- Front cover of an open cabinet unit. It also carries the operating panel and a power supply.
- Datum: centre of its outer face; x right, y up, z forward, in mm.
- Case: 202 wide, 340 high, front edge at z = −7.5. M4 threaded pads at (±87.5, 118.5) and (±87.5, −125.5), z = −4.5.
- Panel, on the front: hollow, 131 wide, from y = −96 to 94. M3 screws come from the front at (±56.5, 83.5) and (±52.5, −54.2) and need threads here. Ribbon and leads pass from behind it into the case, between x = −46 and 26, y = −33 and −19.
- Supply, behind: 0.32 kg, two M4 screws from the front at (−75, −138.5) and (0, −138.5).
- Two M4 press-in earth studs, 4.0 holes, at (−30, 84) and (−40, −60).
- Loads: about 0.6 kg carried, and finger pressure.
- Visible surface, indoor air. 3,000 a year.

This is a shallow tray with many holes, so I punch and fold it from 1.5 mm mild steel and powder coat it for looks, masking threads and earth points.

A skirt 9 mm deep stiffens the face and overlaps the case edge by 1.5 mm, with 0.5 mm of play all round. The side skirts run the full height and cover the ends of the top and bottom skirts, so I leave the corners unwelded. Each keeps a 1.5 mm slit between the skirts and a 3 mm square notch in the face.

The case pads lie 4.5 mm behind the face. Dimples 3 mm deep bring the sheet down to them, and their 14 mm floors let the M4 heads sit almost flush.

The panel screws need threads in thin sheet. Collars drawn inward add 1.3 mm to the 1.5, enough for five turns of M3.

One hatch of 110 × 58 mm, with 5 mm corners, passes all leads with their connectors. It lies wholly behind the panel, so nothing shows from the front.

The model, in CadQuery:

```python
"""Cover. Its face lies on z = 0, the skirt and the dimples point to -z."""

import math

import cadquery as cq

SIDES = (-1, 1)
WIDTH = 206
T = 1.5  # sheet, and its inner bend radius
COVER_H = 172
SKIRT = 9
DIMPLE, DIMPLE_TOP = 3, 14
LUG_X = 87.5
LUG_HS = (118.5, -125.5)
NECK = 1.3  # height of the drawn, tapped collars
CLEAR = {3: 3.4, 4: 4.5, 5: 5.5, 8: 9, 10: 11, 12: 13.5}
SUPPLY_XS = (-75, 0)
SUPPLY_H = -138.5
HATCH, HATCH_AT, STUDS = (110, 58, 5), (-4, -15), [(-30, 84), (-40, -60)]
WELLS = [(-56.5, 83.5), (56.5, 83.5)]
DEEP_WELLS = [(-52.5, -54.2), (52.5, -54.2)]


def flange(at, run, inward, width, reach, t=T):
    """A square bend and its leg. It begins on the outer face at `at`, where the sheet runs on toward `run`."""
    c = math.sqrt(0.5)
    normal = cq.Vector(*run).cross(cq.Vector(*inward))
    return (
        cq.Workplane(cq.Plane(origin=at, xDir=run, normal=normal))
        .moveTo(0, 0)
        .threePointArc((2 * t * c, 2 * t * (1 - c)), (2 * t, 2 * t))
        .lineTo(2 * t, reach)
        .lineTo(t, reach)
        .lineTo(t, 2 * t)
        .threePointArc((t * c, 2 * t - t * c), (0, t))
        .close()
        .extrude(width / 2, both=True)
    )


x, h = WIDTH / 2 - 2 * T, COVER_H - 2 * T
dimples = [(s * LUG_X, v) for s in SIDES for v in LUG_HS]

cover = cq.Workplane("XY").rect(2 * x, 2 * h).extrude(-T)
for s in SIDES:
    cover = cover.union(flange((s * x, 0, 0), (s, 0, 0), (0, 0, -1), 2 * h, SKIRT))
    cover = cover.union(flange((0, s * h, 0), (0, s, 0), (0, 0, -1), 2 * x, SKIRT))
    # the side skirts run on past the ends of the top and bottom skirts
    cover = cover.union(
        cq.Workplane("XY", origin=(s * (WIDTH - T) / 2, 0, -SKIRT))
        .rect(T, 2 * COVER_H)
        .extrude(SKIRT - 2 * T)
    )

cone = cq.Solid.makeCone(
    DIMPLE_TOP / 2, DIMPLE_TOP / 2 + DIMPLE, DIMPLE, cq.Vector(0, 0, -DIMPLE)
)
cones = cq.Workplane("XY").pushPoints(dimples).eachpoint(lambda loc: cone.moved(loc), True)
cover = cover.union(cones.translate((0, 0, -T))).cut(cones)

screws = dimples + [(v, SUPPLY_H) for v in SUPPLY_XS]
cover = cover.cut(
    cq.Workplane("XY").pushPoints(screws).circle(CLEAR[4] / 2).extrude(-SKIRT)
)

# cable hatch and earth studs under the control housing
cover = cover.cut(
    cq.Workplane("XY")
    .center(*HATCH_AT)
    .rect(HATCH[0], HATCH[1])
    .extrude(-SKIRT)
    .edges("|Z")
    .fillet(HATCH[2])
)
cover = cover.cut(cq.Workplane("XY").pushPoints(STUDS).circle(2).extrude(-SKIRT))

wells = cq.Workplane("XY").pushPoints(WELLS + DEEP_WELLS)
cover = cover.union(wells.circle((3 + T) / 2).extrude(-(T + NECK)))
cover = cover.cut(
    cq.Workplane("XY").pushPoints(WELLS + DEEP_WELLS).circle(1.5).extrude(-SKIRT)
)

result = cover
```
